A small animatronic head with a moving neck stands on this round top, indoors. Five a year. Datum: centre; x to the head's left, y to the back, in mm.
- The neck rocks about an axis along x, at y 25. Four M4 T-nuts (barrel 5.5 x 9, flange 15 x 1.2) hold it from below at x ±29.5, y 7 and 43.
- Its parts, up to 31 wide, swing through the top from 45 ahead of the axis to 38 behind.
- A square-ended stop, 11.5 wide, sits in the top at x -9, y 64 to 83, and takes 80 N. Its screws enter from above at (8, 83) and (-26, 83), a post's at (0, 97).
- Below, 3.5 mm screws enter up to 11.5 deep. Three leg plates, 66 x 38, lie 82.5 out, the first at the back; screws 52 x 22. Others: (-42, 11), (-42, 55), (-63, 93), (-106, 38), (62, 80.5), (46, 56).
- Leads 9 across pass at (33, 56).

Everything the top carries is screwed to it, so it must hold wood screws in any direction of grain and be cheap to cut in fives. Plywood does both. All holes and slots can be reached from the underside, so the router finishes it in one set-up; it is then oiled.

It is 15 mm thick. The pilots from below are 12 mm deep, which takes the 11.5 mm screws and leaves 3 mm closed above them. The three pilots for screws from above go right through, so the board isn't turned over.

The main slot is 32 wide, at least 0.5 mm clear on each side of the swinging parts. Behind it a 12 mm tail holds the stop with 0.25 mm on each side. The tail runs 3 mm past the stop, because its R3.5 corners would otherwise meet the stop's square end. The T-nut flanges are sunk 1.2 mm, flush with the underside. At 260 mm across, the disc covers the leg plates with 23 mm to spare.

The model, in CadQuery:

```python
"""Stool top."""

import math

import cadquery as cq

TOP_D, TOP_T = 260, 15
SLOT_W, SLOT_FRONT, SLOT_BACK, SLOT_R = 32, -46, 40, 3.5  # from the neck pivot
SLOT_TAIL_W, SLOT_TAIL = 12, 61  # the slot runs on narrower for the crane stop
WIRE_HOLE, WIRE_HOLE_D = (33, 56), 10
LEG_RING = 82.5
LEG_TURNS = (0, 120, 240)
LEG_PLATE_HOLES = (52, 22)
WOOD_PILOT, WOOD_PILOT_DEPTH = 2.5, 12
T_NUT_D = 5.5
T_NUT_FLANGE = 15
T_NUT_T = 1.2
CLIP_AT = (62, 72)
CLIP_SCREW = 8.5
TIE_SCREW = 13
PIVOT_Y = 25
CLAMP_X = 29.5
CLAMP_BOLT_Y = 18
STOP_Y = (39, 58)
STOP_SCREW_X = 17
POST_Y = 72
ARM_X = -9
ARM_FLAT = 1
CRANE_BRACKET_Y = (-24, 36)
CRANE_FOOT = 20
PIN_L = 3
STANDARD = dict(arm=(11.5, 15))
PANEL_TURN = 52
PANEL_RING = 118
PANEL_SCREWS = (70, 11)
SIDES = {"left": 1, "right": -1}


def turned(x, y, angle):
    """A point turned about the middle of the top."""
    a = math.radians(angle)
    return (x * math.cos(a) - y * math.sin(a), x * math.sin(a) + y * math.cos(a))


HORN_FACE = STANDARD["arm"][1]
CRANE_HORN_X = ARM_X - ARM_FLAT - PIN_L
CRANE_LUG_X = CRANE_HORN_X - HORN_FACE
CRANE_SCREWS = [(CRANE_LUG_X - CRANE_FOOT + 6, y) for y in (CRANE_BRACKET_Y[0] + 10, CRANE_BRACKET_Y[1] - 6)]
LEG_SCREWS = [turned(x * LEG_PLATE_HOLES[0] / 2, LEG_RING + y * LEG_PLATE_HOLES[1] / 2, turn) for turn in LEG_TURNS for x in (-1, 1) for y in (-1, 1)]
BRACKET_SCREWS = [(x, PIVOT_Y + y) for x, y in CRANE_SCREWS]
STOP_SCREWS = [(ARM_X + side * STOP_SCREW_X, STOP_Y[1]) for side in SIDES.values()]
TOP_PILOTS = [(x, PIVOT_Y + y) for x, y in (*STOP_SCREWS, (0, POST_Y))]
FITTING_SCREWS = [
    *[turned(x * PANEL_SCREWS[0] / 2, PANEL_RING - PANEL_SCREWS[1], PANEL_TURN) for x in (-1, 1)],
    (CLIP_AT[0], CLIP_AT[1] + CLIP_SCREW),
    (WIRE_HOLE[0] + TIE_SCREW, WIRE_HOLE[1]),
]
CLAMP_BOLTS = [(x * CLAMP_X, PIVOT_Y + y * CLAMP_BOLT_Y) for x in (1, -1) for y in (-1, 1)]

SLOTS = [(0, SLOT_W, SLOT_FRONT, SLOT_BACK), (ARM_X, SLOT_TAIL_W, SLOT_BACK - SLOT_TAIL_W, SLOT_TAIL)]  # middle, width, front, back

top = cq.Workplane("XY").circle(TOP_D / 2).extrude(-TOP_T)
for x, width, front, back in SLOTS:
    slot = (
        cq.Workplane("XY")
        .center(x, PIVOT_Y + (front + back) / 2)
        .rect(width, back - front)
        .extrude(-TOP_T)
        .edges("|Z")
        .fillet(SLOT_R)
    )
    top = top.cut(slot)

top = (
    top.pushPoints([WIRE_HOLE]).hole(WIRE_HOLE_D)
    .pushPoints(CLAMP_BOLTS).hole(T_NUT_D)
    .pushPoints(TOP_PILOTS).hole(WOOD_PILOT)
)

underside = cq.Workplane("XY", origin=(0, 0, -TOP_T))
pilots = underside.pushPoints(LEG_SCREWS + BRACKET_SCREWS + FITTING_SCREWS).circle(WOOD_PILOT / 2).extrude(WOOD_PILOT_DEPTH)
flanges = underside.pushPoints(CLAMP_BOLTS).circle((T_NUT_FLANGE + 1) / 2).extrude(T_NUT_T)

result = top.cut(pilots).cut(flanges)
```
